A woodworking machine stands on six legs, each with a levelling mount beside it, where a spanner can reach. This part passes the load from the leg to the mount.

Datum: the leg's centre, at the leg's lower end.
- Leg: square tube, 160 x 160 mm, 8 mm wall, outer corners of radius 16, standing on the part.
- Two upright gussets, 10 mm thick, at 54 mm either side of the centreline. They run from the leg's outer face (80 mm) to 175 mm.
- Mount: M20 x 80 screw, 130 mm outward from the datum, adjustable from above and locked by a nut 30 mm across flats.
- Load: up to 7 kN upward at the screw, with the travelling parts over this corner.
- Indoors, on a workshop floor.
- 720 a year.

The mount pushes up 50 mm outside the leg's face, so the part is a short cantilever. I cut it from 20 mm S235 plate by laser, because it must weld to the leg and its outline is flat. At the leg's face the moment is 7,000 x 50 = 350 N m. Over 160 x 20 mm that gives 350,000 / 10,667 = 33 MPa, even without help from the gussets.

The thickness also holds the thread. M20 tapped straight through has 20 mm of engagement, one diameter, so no nut has to be welded underneath.

The outline is 160 x 255 mm. It is flush with the leg on three sides and runs out to 175 mm on the fourth, just to the gussets' ends. Its 16 mm corners follow those of the tube. The threaded hole is drilled in a jig, and the plate is painted with the frame.

CAD program (CadQuery, mm):

```python
"""Sole.

The origin is under the leg's centre on the plate's underside, 20 mm below the brief's datum. z points up, and -y outward to the mount.
"""

import cadquery as cq

LEG = (160, 160, 8)
SOLE_T = 20
TOE = 95
MOUNT_OUT = 130
MOUNT_THREAD = 20


result = (
    cq.Workplane("XY")
    .center(0, -TOE / 2)
    .rect(LEG[0], LEG[1] + TOE)
    .extrude(SOLE_T)
    .edges("|Z")
    .fillet(2 * LEG[2])
    .faces(">Z")
    .workplane(origin=(0, -MOUNT_OUT, 0))
    .hole(MOUNT_THREAD)
)
```
